Design the bracket that hangs a rocking tray on its pivot shaft. Heights are from the shaft's axis, depths from the pedestal's middle.

Above it is the tray's carrier, a 4 mm mild steel plate, underside at 20 mm. It has 8 mm pin holes on its centre line, at x = -20, 0 and 20 mm. A 5 mm stub of the tray passes the middle one, down to 17 mm.

The shaft is 7.96 mm thick, with a shoulder 23.9 mm behind the middle and a 6 mm stud from there. Round it is the fixed pedestal: bush flanges at 23.5 mm to front and rear, rounded top at 10 mm height. The tray tilts 13 degrees each way.

A drive link loads the carrier 78 mm behind the middle. Its force swings by 190 N at every rock, for days; a hand can make it 370 N. Condensation and ethanol reach it. Yearly need: 3,000.

A U of 3 mm mild steel does this job: a flat top against the carrier and an ear at each end of the pedestal. It is laser cut and bent. Mild steel takes the 3 mm inner radius and welds to the carrier; paint protects both.

The ears' inner faces are 23.9 mm from the middle, 0.4 mm clear of each bush flange. The front hole is 8 mm, the rear one 6.1 mm, so the shaft's shoulder can seat on the rear ear. Both are drilled in line after welding, which pulls the ears, and are masked for painting: a coat of 0.05 mm would narrow the front hole to 7.9 mm, too tight for the 7.96 mm shaft.

The top is 60 mm wide because the carrier bends where it leaves the weld: 190 N x 51 mm / (60 x 4² / 6) mm³ = 61 MPa at each rock. A hand's 370 N makes 118 MPa, half the steel's yield. The bends' round heels leave a groove under the carrier for the weld.

Three 8 mm holes match the carrier's; the middle one also clears the tray's stub.

The part in FreeCAD (millimetres):

```python
"""Pivot yoke."""

import math

import FreeCAD as App
import Part
from FreeCAD import Vector

BUSH_SEAT = 22.5
TRAY_UNDER = 24
SHEET = 3
CARRIER_T = 4
CARRIER_UNDER = TRAY_UNDER - CARRIER_T
JIG_HOLES, JIG_HOLE = [(-20, 0), (0, 0), (20, 0)], 8  # locate the yoke for welding, and clear the tray's sprue
EAR_Y, EAR = BUSH_SEAT + 1.4, [(30, CARRIER_UNDER - 2 * SHEET), (30, 10), (7, -9.5)]
SHAFT_D = 8
STUD_HOLE = 6.1


def across(y):
    """Sketch plane with x to the right and z up, at that y; it faces the front."""
    return App.Placement(Vector(0, y, 0), App.Rotation(Vector(1, 0, 0), 90))


def both_sides(half):
    return [*half, *[(-u, v) for u, v in reversed(half)]]


def bend(y, z, x0, x1, t, toward_y, toward_z):
    """A right-angle bend along x about (y, z), of inner radius t, in the quadrant given by two signs."""
    def at(r, angle):
        a = math.radians(angle)
        return Vector(x0, y + toward_y * r * math.cos(a), z + toward_z * r * math.sin(a))

    corner = Part.Wire([
        Part.Arc(at(2 * t, 0), at(2 * t, 45), at(2 * t, 90)).toShape(),
        Part.LineSegment(at(2 * t, 90), at(t, 90)).toShape(),
        Part.Arc(at(t, 90), at(t, 45), at(t, 0)).toShape(),
        Part.LineSegment(at(t, 0), at(2 * t, 0)).toShape(),
    ])
    return Part.Face(corner).extrude(Vector(x1 - x0, 0, 0))


def yoke_plate():
    length, width = 2 * EAR[0][0], 2 * (EAR_Y - SHEET)
    plate = Part.makeBox(length, width, SHEET, Vector(-length / 2, -width / 2, CARRIER_UNDER - SHEET))
    for x, y in JIG_HOLES:
        plate = plate.cut(Part.makeCylinder(JIG_HOLE / 2, 3 * SHEET, Vector(x, y, CARRIER_UNDER - 2 * SHEET)))
    return plate


def ear(side, hole):
    points = [Vector(u, v, 0) for u, v in both_sides(EAR[::-1])]
    lug = Part.Face(Part.makePolygon(points + points[:1])).extrude(Vector(0, 0, -side * SHEET))
    corners = [e for e in lug.Edges
               if e.BoundBox.ZLength > SHEET / 2 and e.CenterOfMass.y < EAR[0][1] - 1]
    lug = lug.makeFillet(4, corners)
    lug = lug.cut(Part.makeCylinder(hole / 2, 4 * SHEET, Vector(0, 0, -2 * SHEET)))
    return lug.transformed(across(side * EAR_Y).toMatrix())


half, root = EAR[0]
parts = []
for side, hole in ((-1, SHAFT_D), (1, STUD_HOLE)):
    parts.append(bend(side * (EAR_Y - SHEET), root, -half, half, SHEET, side, 1))
    parts.append(ear(side, hole))
yoke = yoke_plate().multiFuse(parts).removeSplitter()

result = yoke
Part.show(result)
```
